One key per cupboard, 60 a year, works a door lock with up to 0.5 N m and is also the handle that pulls the door open, with up to 40 N. From the lock's case plate outward there are a pin 4 mm thick and 12 mm long on the key's axis, a ward 3 mm thick and 2 mm high 6.5 mm to each side, a cover from 7.8 mm, and the door's outer plate, which ends at 34.5 mm; cover and plate have a 7.2 mm hole with a 4.4 mm slot below. The bolt's edge passes 7 mm from the axis; its notch narrows to 7 mm wide at 8.5 mm and goes 4 mm deeper, and the bolt has to be moved 10 mm. Over the bolt, from 4.2 to 7.2 mm, lies a tumbler that the bit has to lift before the bolt can move.

The bit's reach follows from the stroke. A tip radius of 12 mm crosses the level of the notch's corners over a chord of 2 × √(12² − 8.5²) = 16.9 mm, and less the 7 mm notch that leaves 10 mm.

The bit is 3.5 mm thick, for the slot, and 7.2 mm long, so it lifts the tumbler over its full thickness and still turns freely under the cover. A cut 4.2 mm wide and 2.6 mm deep clears the wards.

I cast the key in steel by the lost-wax process. Bit, stem and ring all lie on one plane, so a simple two-part wax die is enough. The pipe is drilled afterwards, 4.3 mm wide and 13 mm deep, and leaves a 1.1 mm wall in the 6.5 mm stem. At 0.5 N m that wall sees about 11.5 MPa.

The ring is 27 mm across, and the fingers press on the middle of its 5 mm bar, 22 mm apart, so full torque takes 0.5 / 0.022 = 23 N from each finger. It starts 9 mm beyond the door's plate, which leaves room to grip and pull.

The model, in CadQuery:

```python
"""Key. A pipe key; the origin is the pipe's mouth, and the bit hangs down."""

import cadquery as cq

BIT_R = 12
BIT_T = 3.5
BIT_L = 7.2
WARD_R = 6.5
STEM_D, STEM_L, PIPE_D, PIPE_L, WARD_CUT = 6.5, 46, 4.3, 13, (4.2, 2.6)
BOW_R, BOW_D, COLLAR_Z, COLLAR_D = 11, 5, 40, 9

bit = cq.Workplane("XY").center(0, -BIT_R / 2).slot2D(BIT_R, BIT_T, 90).extrude(BIT_L)
ward = cq.Workplane("XY", origin=(0, -WARD_R, 0)).box(
    BIT_T, WARD_CUT[0], WARD_CUT[1], centered=(True, True, False)
)
stem = cq.Workplane("XY").circle(STEM_D / 2).extrude(STEM_L)
collar = cq.Workplane("XY", origin=(0, 0, COLLAR_Z)).sphere(COLLAR_D / 2)
bow = (
    cq.Workplane("XZ", origin=(0, 0, STEM_L + BOW_R))
    .center(0, -BOW_R)
    .circle(BOW_D / 2)
    .revolve(360, (0, BOW_R), (1, BOW_R))
)
pipe = cq.Workplane("XY").circle(PIPE_D / 2).extrude(PIPE_L)

result = bit.cut(ward).union(stem).union(collar).union(bow).cut(pipe)
```
